Three pillars will hold an optional support plate over the gears of a wheel drive, 2,400 a year in all. Until that plate is fitted they stand free and carry nothing.

Each stands in a socket 4.25 mm across and 1.5 mm deep, 16.75 mm from the drive's axis. An M2.5 screw comes up through the socket's floor and enters 4 mm. The plate will lie 10.65 mm above the deck round the socket and be held by an M2.5 screw from above. Outside the post, a ring gear turns with its tooth tips at a radius of 19.85 mm. Grease and hall dust reach the posts, and the wheel side is open to view.

The ring gear's tips pass 3.1 mm from the post's centre, which limits its radius. At 4.2 mm across, the post leaves 1 mm of running room, keeps a wall of 0.85 mm over an M2.5 thread, and drops into its socket.

Its length is 10.65 + 1.5 = 12.15 mm. A core hole of 2.05 mm runs right through and is tapped 5 mm deep from each end. The screws can't meet, and the post is alike both ways up, so it can't be fitted wrongly.

Stainless 303 cuts freely, which suits small taps, and needs no coating in the open. Bright bar of the finished diameter leaves only the ends to turn.

CAD program (FreeCAD, mm):

```python
"""Post. Alike at both ends: M2.5 for its own screw below, and for the support plate's above.

The origin is on the post's own axis, at the socket's floor, 1.5 under the deck.
"""

import FreeCAD as App
import Part
from FreeCAD import Vector

MAIN_W = 6.35
HUB_TOP = 17
POST_D = 4.2
POST_H = HUB_TOP - MAIN_W  # from the deck to the support plate
POST_SOCKET_H = 1.5
POST_L = POST_H + POST_SOCKET_H
M2_5 = (2.5, 0.45)
POST_THREAD_L = 5

diameter, pitch = M2_5
post = Part.makeCylinder(POST_D / 2, POST_L)
post = post.cut(Part.makeCylinder((diameter - pitch) / 2, POST_L))
for z in (0, POST_L - POST_THREAD_L):
    post = post.cut(Part.makeCylinder(diameter / 2, POST_THREAD_L, Vector(0, 0, z)))

result = post
Part.show(result)
```
